Connects a crank with the lever of a swinging gate. Both ends turn on 12 mm shoulder screws in flanged bronze bushes, 14 outside and 11 long, which are pressed in. The pins are 497.8 apart.

Room in height is 11.5 between the crank above and a washer on the lever below, bush flange included. A second link works on the same crank in the same plane. With the gates shut its pin stands 75 along from this part's crank pin and 19 to one side of the line between the pins, and its eye needs a radius of 15 round that pin. On the other gate of the pair it stands on the opposite side. One shape must serve both, without being turned over.

A pallet that runs into a shut gate pulls with 6 kN from pin to pin, and nothing may stay bent. Damp air, 240 a year.

A straight bar would run into the second link's eye, which reaches 19 + 15 = 34 across the line. So the link is bowed: its inner edge passes at 37, which leaves 3 mm. Where the eye stands on the far side, the same shape clears it easily, so one part serves both gates.

The bow costs bending. The middle of the 30 mm wide section lies 52 off the line of pull, and 6 kN there make 312 Nm. In 9.53 plate that is 218 MPa, plus 21 of plain tension: 240 in all along the straight of the bow. The inner corner next to the crank, with its radius of 14, bears more: reckoned as a curved beam 32 deep, it gets 301 from a moment of 304 Nm, plus 18 of tension, about 320 in all. S355 takes it with a factor of 1.1; S235 would yield.

With 9.53 thickness and the bushes' 1 mm flanges, above at the crank and below at the lever, it just fits the height. The laser cuts the outline with large radii toward the bow, the 14 mm seats are reamed, and the link is zinc plated.

The part in FreeCAD (millimetres):

```python
"""Gate link."""

import FreeCAD as App
import Part
from FreeCAD import Vector
from math import cos, hypot, radians, sin, tan

SLAB = 9.53
HINGE_X = 490
HINGE_Y = 710
LEVER_R, LEVER_ANGLE, CRANK_R, CRANK_Y, LINK_BOW, LINK_W = 56, 35, 40, 631, 37, 30
LEVER_U, LEVER_V = LEVER_R * cos(radians(LEVER_ANGLE)), -LEVER_R * sin(radians(LEVER_ANGLE))
LINK_DX, LINK_DY = HINGE_X - LEVER_U, HINGE_Y - LEVER_V - CRANK_Y  # from the crank's axis to the lever's pin
LINK_L = hypot(LINK_DX, LINK_DY) + CRANK_R
LINK_BORE = 14


def outline(points):
    """A face through (u, v) or (u, v, corner radius)."""
    corners = [Vector(p[0], p[1], 0) for p in points]
    bends = []
    for i, p in enumerate(points):
        corner = corners[i]
        if len(p) == 2:
            bends.append([corner])
            continue
        radius = p[2]
        before = (corners[i - 1] - corner).normalize()
        after = (corners[(i + 1) % len(corners)] - corner).normalize()
        half = before.getAngle(after) / 2
        start = corner + before * (radius / tan(half))
        middle = corner + (before + after).normalize() * (radius / sin(half) - radius)
        end = corner + after * (radius / tan(half))
        bends.append([start, middle, end])
    edges = []
    for i, bend in enumerate(bends):
        edges.append(Part.LineSegment(bends[i - 1][-1], bend[0]).toShape())
        if len(bend) == 3:
            edges.append(Part.Arc(*bend).toShape())
    return Part.Face(Part.Wire(edges))


def make_gate_link():
    """Bowed, so that the two links pass each other's pin. A full pallet that runs into its stops pulls it with 6 kN, at 240 MPa along the bow and about 320 in its inner corner."""
    inner, outer, eyes = LINK_BOW, LINK_BOW + LINK_W, [Vector(0, 0, 0), Vector(LINK_L, 0, 0)]
    link = outline([(-14, 0), (-11, inner, 30), (25, outer, 30), (135, outer, 150), (LINK_L, 12), (LINK_L, -12), (125, inner, 100), (36, inner, 14), (19, inner - 17, 14), (14, 0)]).extrude(Vector(0, 0, SLAB))
    # each eye's seam is turned into the link's body
    bosses = [Part.makeCylinder(LINK_W / 2, SLAB, eye).rotated(eye, Vector(0, 0, 1), turn) for eye, turn in zip(eyes, (90, 180))]
    link = link.multiFuse(bosses).removeSplitter()
    for eye in eyes:
        link = link.cut(Part.makeCylinder(LINK_BORE / 2, SLAB, eye))
    return link


result = make_gate_link()
Part.show(result)
```
